Design the end stop for a robot's shoulder joint. Two are fitted to each arm, so 2,000 a year.

It stands in a grey-iron wall 64 mm thick, 114 mm from the joint's axis. You may have the wall bored for it, up to 40 mm across and 60 mm deep. A bought urethane sleeve, 17.5 mm free bore, 32 mm outside and 24 mm long, must sit on it outside the wall. The arm's lug strikes that sleeve from 6 mm above the wall's face to the sleeve's end. The arm itself passes 28 mm above the face.

The drive's rated 600 N m must leave the stop unharmed, and its peak of 1,500 N m must be stalled. In a runaway, estimated at 194 J, the stop may be spoiled but the wall must survive. A technician then has to replace it from the open side.

A hard pin would pass the whole blow into the iron, so this one is meant to bend. It is turned from soft S355 bar, and its stem stands free in a well 25 mm deep to give it length to bend.

Rated torque puts 600 / 0.114 = 5.3 kN on the nose, about 37 mm above the end of the root fillet. On a 20 mm stem that gives 248 N/mm², below the yield of 345 for bar of this size. The peak, 13.2 kN, puts 487 N m on the stem, just past its full plastic moment of 460 N m, so the stem may bend slightly before it stalls the drive. A 3 mm fillet eases the root.

The foot is 27.95 mm across and 32 mm long, for a 28 mm bore. That leaves room for retaining compound; a press fit would strain the grey iron. The nose is 18 mm, so the sleeve stretches over it and grips. An M6 thread in its end takes a puller when the bent pin has to come out, but the puller can't break the bond. Even at 10 N/mm² the cured compound holds the foot's 2,800 mm² with 28 kN, and an M6 screw of class 8.8 bears about 12 kN. So the technician first takes the sleeve off, as hot urethane gives off poisonous fumes. The arm, hung from a hoist, and the joint's reducer must come off too, as the reducer's rim is only 1 mm from the well and its rubber seals and grease would spoil. Then the foot and the iron round it are heated through the well to about 250 °C, where the compound lets go. While it is hot, a wrench on the nose turns the pin loose, and only then is it drawn.

The part in FreeCAD (millimetres):

```python
"""Shoulder stop."""

import math
import FreeCAD as App
import Part
from FreeCAD import Vector

LEAD_IN = 0.5
PITCH = {6: 1}
TAP_DRILL = {6: 5}


def pilot_hole(d, depth):
    """Diameter and full depth of the drill that goes ahead of a tap."""
    return TAP_DRILL[d], depth + 2 * PITCH[d]


def tapped(d, depth, level):
    """The solid that a tapped hole takes away, down from level."""
    drill, deep = pilot_hole(d, depth)
    down = Vector(0, 0, -1)
    thread = Part.makeCylinder(d / 2, depth, Vector(0, 0, level), down)
    pilot = Part.makeCylinder(drill / 2, deep, Vector(0, 0, level), down)
    point = Part.makeCone(drill / 2, 0, 0.3 * drill, Vector(0, 0, level - deep), down)
    return thread.multiFuse([pilot, point]).removeSplitter()


def stop_pin(foot, seated, stem, well, nose, high, oversize):
    """z = 0 is the mouth of its well."""
    start = -well - seated
    foot_r, stem_r, nose_r = (foot + oversize) / 2, stem / 2, nose / 2
    fillet = 3
    # a plain edge is broken where it stands out
    broken = min(LEAD_IN, (stem_r - nose_r) / 3)

    lower = [
        Vector(0, 0, start),
        Vector(foot_r - LEAD_IN, 0, start),
        Vector(foot_r, 0, start + LEAD_IN),
        Vector(foot_r, 0, -well - LEAD_IN),
        Vector(foot_r - LEAD_IN, 0, -well),
        Vector(stem_r + fillet, 0, -well),
    ]
    upper = [
        Vector(stem_r, 0, -well + fillet),
        Vector(stem_r, 0, -broken),
        Vector(stem_r - broken, 0, 0),
        Vector(nose_r, 0, 0),
        Vector(nose_r, 0, high - LEAD_IN),
        Vector(nose_r - LEAD_IN, 0, high),
        Vector(0, 0, high),
        Vector(0, 0, start),
    ]
    reach = fillet * (1 - math.sqrt(0.5))
    middle = Vector(stem_r + reach, 0, -well + reach)
    arc = Part.Arc(lower[-1], middle, upper[0]).toShape()
    edges = Part.makePolygon(lower).Edges + [arc] + Part.makePolygon(upper).Edges
    body = Part.Face(Part.Wire(edges)).revolve(Vector(0, 0, 0), Vector(0, 0, 1), 360)

    # thread to draw it out
    return body.cut(tapped(6, 10, high))


# set in retaining compound, as a press would strain the grey iron
result = stop_pin(foot=28, seated=32, stem=20, well=25, nose=18, high=24, oversize=-0.05)
Part.show(result)
```
